- Hangs a tilting ball camera under a small drone and lets the owner take it off by hand. The whole unit weighs about 10 g and sees hard landings.
- Datum: belly face, straight above the tilt axis; x aft, y right, z up, mm.
- Belly: plate 1.2 thick with four keyholes at x -3 and 5.5. Narrow parts reach y ±7.9, entries y ±9.05. Parts go up, then 3.5 aft.
- Lock: a sprung button, 6.4 wide, drops 0.75 below the face; its aft side is at x -11.7.
- Tilt axis: crosswise at z -24.0. A 5.0 pivot runs between bosses 8.4 apart, which also hold a 1.5 O-ring to be squeezed to 1.2.
- Ball: radius 16.7 round that axis; tilts 60° down.
- Lead: three 0.6 wires with a made-up plug, 3.2 × 5.5 × 4.0, pass from belly to ball unseen.
- 100,000 a year.

One ABS moulding does everything between belly and ball: a shallow tray, a hollow neck and a hub. The tray is 20 by 15.6 mm and 4.5 mm deep, which leaves 2.8 mm over the ball.

Four lugs rise from the tray, each 3 mm long with a toe that reaches 1.1 mm outward over the belly plate. A small ramp on each toe leads it on as the tray slides aft. A lip in front runs to x -11.7, where the button drops in front of it and stops it sliding forward.

The plug is fitted to its wires beforehand, so it sets the neck's inside: a bore of 7.0 by 4.2 mm at the top, and a 6.2 mm square window in one side just above the pivot. The neck is 9.2 by 7.6 mm outside.

The hub is 7.2 mm wide, so 1.2 mm remains for the O-ring. Its 5.15 mm bore turns on the pivot. One side slide forms both bore and window.

The part in build123d (millimetres):

```python
"""Camera bracket. A tray that slides onto the belly's pad, with a hollow neck that ends in the tilt hub.

The part's x and y are the brief's, but z counts from 18.5 above the belly face, which is PAD_LOW.
CAMERA_X and BUTTON_X count from a point on the drone 27 aft of the tilt axis."""

import math
from build123d import *

WALL = 1.2
RIB_DRAFT = 0.6
LEFT = -1
RIGHT = 1
CAMERA_X = -27
BALL_Z = -42.5
PAD_LOW = -18.5
BRACKET, BRACKET_LOW, NECK = (20, 15.6), -23, (9.2, 7.6)
LUG_X = (-3, 5.5)
LUG_L = 3.0
LUG_T = 1.4
LUG_TOE = 1.1
BUTTON_X = (-45.5, -38.7)
BUTTON_W = 6.4
PIVOT_D = 5.0
NECK_HALF = NECK[1] / 2 - (BRACKET_LOW - BALL_Z) * math.tan(math.radians(RIB_DRAFT))
NECK_BORE, NECK_WINDOW, NECK_WINDOW_UP = (7.0, 4.2), 6.2, 7.6  # both pass the camera's plug


def slope(angle):
    return math.tan(math.radians(angle))


class Peg(BasePartObject):
    """A boss or hole along z: d across at z0, narrowing by its draft toward z1."""

    def __init__(self, d, z0, z1, draft=RIB_DRAFT, mode=Mode.ADD):
        base, h = Plane((0, 0, z0), x_dir=(0.8, 0.6, 0), z_dir=(0, 0, z1 - z0)), abs(z1 - z0)
        solid = Solid.make_cone(d / 2, d / 2 - h * slope(draft), h, base) if draft else Solid.make_cylinder(d / 2, h, base)
        super().__init__(solid, mode=mode)


class Rib(BasePartObject):
    """A rib or pocket along z: x and y give its sides at z0, and it narrows by its draft toward z1."""

    def __init__(self, x, y, z0, z1, draft=RIB_DRAFT, mode=Mode.ADD):
        (x0, x1), (y0, y1) = (sorted(v) if isinstance(v, tuple) else (-v / 2, v / 2) for v in (x, y))
        ends = ((0, z0), (abs(z1 - z0) * slope(draft), z1))
        rims = [Wire.make_polygon([(x0 + t, y0 + t, z), (x1 - t, y0 + t, z), (x1 - t, y1 - t, z), (x0 + t, y1 - t, z)]) for t, z in ends]
        super().__init__(Solid.make_loft(rims, ruled=True), mode=mode)


floor, hub, face = BRACKET_LOW + WALL, NECK[0] / 2 - NECK[1] / 2 + NECK_HALF, BRACKET[1] / 2
ledge, top = PAD_LOW + WALL + 0.05, PAD_LOW + WALL + LUG_T
with BuildPart() as lugs:  # a square toe on each side, with a lead-in at its aft end
    for side in (LEFT, RIGHT):
        Rib(LUG_L + 0.1, (side * (face - LUG_T - 0.05), side * (face - 0.4)), floor, PAD_LOW)
        Rib(LUG_L, (side * (face - LUG_T), side * face), PAD_LOW, top, 0)
        with BuildSketch(Plane.XZ.offset(-side * face)):
            Polygon((-LUG_L / 2, ledge), (LUG_L / 2 - 0.7, ledge), (LUG_L / 2, ledge + 0.35), (LUG_L / 2, top), (-LUG_L / 2, top), align=None)
        extrude(amount=-side * LUG_TOE)
with BuildPart() as bracket:
    with BuildSketch(Plane.XY.offset(PAD_LOW)):
        RectangleRounded(*BRACKET, 2.6)
    extrude(amount=BRACKET_LOW - PAD_LOW, taper=2)
    fillet(bracket.faces().sort_by(Axis.Z)[0].edges(), 1.4)
    Rib((BUTTON_X[1] - CAMERA_X, 0), BUTTON_W, PAD_LOW, PAD_LOW - 1.5, 0)  # the lip that the button locks
    Rib(*NECK, BRACKET_LOW, BALL_Z)
    with BuildSketch(Plane.XZ):
        with Locations((0, BALL_Z)):
            Circle(hub)
            Rectangle(2 * hub, hub, align=(Align.CENTER, Align.MIN), mode=Mode.SUBTRACT)
    extrude(amount=NECK_HALF, both=True)
    with BuildSketch(Plane.XY.offset(PAD_LOW)):
        RectangleRounded(BRACKET[0] - 2 * WALL, BRACKET[1] - 2 * WALL, 1.4)
    extrude(amount=floor - PAD_LOW, taper=2, mode=Mode.SUBTRACT)
    Rib(*NECK_BORE, floor, BALL_Z + NECK_WINDOW_UP - NECK_WINDOW / 2, mode=Mode.SUBTRACT)
    with Locations(*((x, 0) for x in LUG_X)):
        add(lugs.part)
    # the pivot's bore, and the window by which the camera's plug enters the neck
    with Locations(Plane.XZ * Location((0, BALL_Z))):
        Peg(PIVOT_D + 0.15, -6, 6, 0, mode=Mode.SUBTRACT)
    with Locations(Plane.XZ * Location((0, BALL_Z + NECK_WINDOW_UP))):
        Rib(NECK_WINDOW, NECK_WINDOW, 0, -6, 0, mode=Mode.SUBTRACT)

result = bracket.part
```
